Inside a robot's elbow a fixed pulley must be held from the lower arm, through the turning hub of the upper arm. The datum is the seat in the lower arm; heights are upward.

- Seat: a recess 42 mm across and 1.5 mm deep, with four M3 threads on a 34 mm circle.
- The hub turns 160 degrees each way. Its bore is 14 mm, from 12.5 to 65.3 mm.
- The pulley has a 12 mm bore and rests at 70 mm. A key 2 mm wide and 10 mm long, centred at 78 mm and sunk 1.2 mm, clocks it. A taper element grips from 83.5 to 88 mm.
- The belt pulls 160 N sideways at 84.5 mm. The pull swings round with every stroke. Torque peaks at 1.65 N m.
- Four lines of up to 2 mm, with 4.5 mm plugs, go up the middle through bushes with a 0.6 mm wall.
- 150 a year.

Bending at the root governs, because the pull swings round with each stroke. The hub allows 13 mm outside, with 0.5 mm of air, and the lines get an 8 mm bore, 6.8 mm inside the bushes. Where the root fillet ends, 8 mm up, the moment is 160 N × 76.5 mm = 12.2 N m. On a section modulus of 185 mm³ that is 66 MPa before any notch effect. A fillet of R4 softens the notch, and 303 stainless is nearly three times as stiff as aluminium, which matters for a slim post 91 mm long.

It is turned in one piece with its flange, 42 mm across and 4 mm thick, which the recess centres. At 70 mm a step down to 11.98 mm carries the pulley.

The keyway ends at 83 mm, just under the taper element, so that grips a full round. About 0.8 mm of wall is left under the keyway; the key only clocks, and the taper element carries the torque.

The part in CadQuery (millimetres):

```python
"""Elbow post. Stands fast in the lower link and holds the second belt's small pulley inside the upper one. The lines lie still in its bore."""

import cadquery as cq

CLEAR = {3: 3.4, 4: 4.5, 5: 5.5, 6: 6.6}  # ISO 273, medium
FIT = 0.04
LEAD = 0.5  # lead-in chamfer
KEYS = {8: (2, 10, 1.2, 0.2), 10: (3, 10, 1.8, 0.2), 12: (2, 10, 1.2, 0.2), 14: (5, 12, 3, 0.3)}  # DIN 6885 A for each shaft (12 is hollow): width, length, depth in the shaft and chamfer
KEY_AT = 13  # its middle from the shaft's end
LOWER_Z = 516
UPPER_Z = 593
BOSS_TOP = 18
PILOT = 1.5
POST_D, POST_TOP_D, POST_BORE, POST_FLANGE, POST_FLANGE_T, POST_PCD = 13, 12, 8, 42, 4, 34
POST_ROOT_R = 4  # the wrist belt's pull swings round the post with every stroke, so its root is filleted
POST_SEAT = 9.5
POST_TOP = 30.5

POST_FOOT = LOWER_Z + BOSS_TOP - PILOT
POST_L = UPPER_Z + POST_TOP - POST_FOOT
POST_KEY_FROM = POST_L - 2 * KEY_AT


def keyway(diameter, end):
    """The cutter for a shaft's keyway, from its floor toward -x."""
    width, length, depth, _ = KEYS[diameter]
    return (
        cq.Workplane("YZ", origin=(depth - diameter / 2, 0, end + KEY_AT))
        .slot2D(length, width, 90)
        .extrude(-width)
    )


shoulder, journal = UPPER_Z + POST_SEAT - POST_FOOT, POST_TOP_D - 0.02
post = (
    cq.Workplane("XY")
    .circle((POST_FLANGE - FIT) / 2)
    .extrude(POST_FLANGE_T)
    .edges("%CIRCLE")
    .chamfer(0.3)
    .faces(">Z")
    .workplane()
    .circle(POST_D / 2)
    .extrude(shoulder - POST_FLANGE_T)
    .faces("+Z")
    .faces("<Z")
    .edges(cq.selectors.RadiusNthSelector(0))
    .fillet(POST_ROOT_R)
    .faces(">Z")
    .workplane()
    .circle(journal / 2)
    .extrude(POST_L - shoulder)
    .faces(">Z")
    .edges()
    .chamfer(0.3)
    .faces(">Z")
    .workplane()
    .hole(POST_BORE)
    .faces("<Z")
    .edges(cq.selectors.RadiusNthSelector(0))
    .chamfer(LEAD)
)
screw_holes = (
    cq.Workplane("XY")
    .polarArray(POST_PCD / 2, 45, 360, 4)
    .circle(CLEAR[3] / 2)
    .extrude(POST_FLANGE_T)
)

result = post.cut(screw_holes).cut(keyway(POST_TOP_D, POST_KEY_FROM))
```
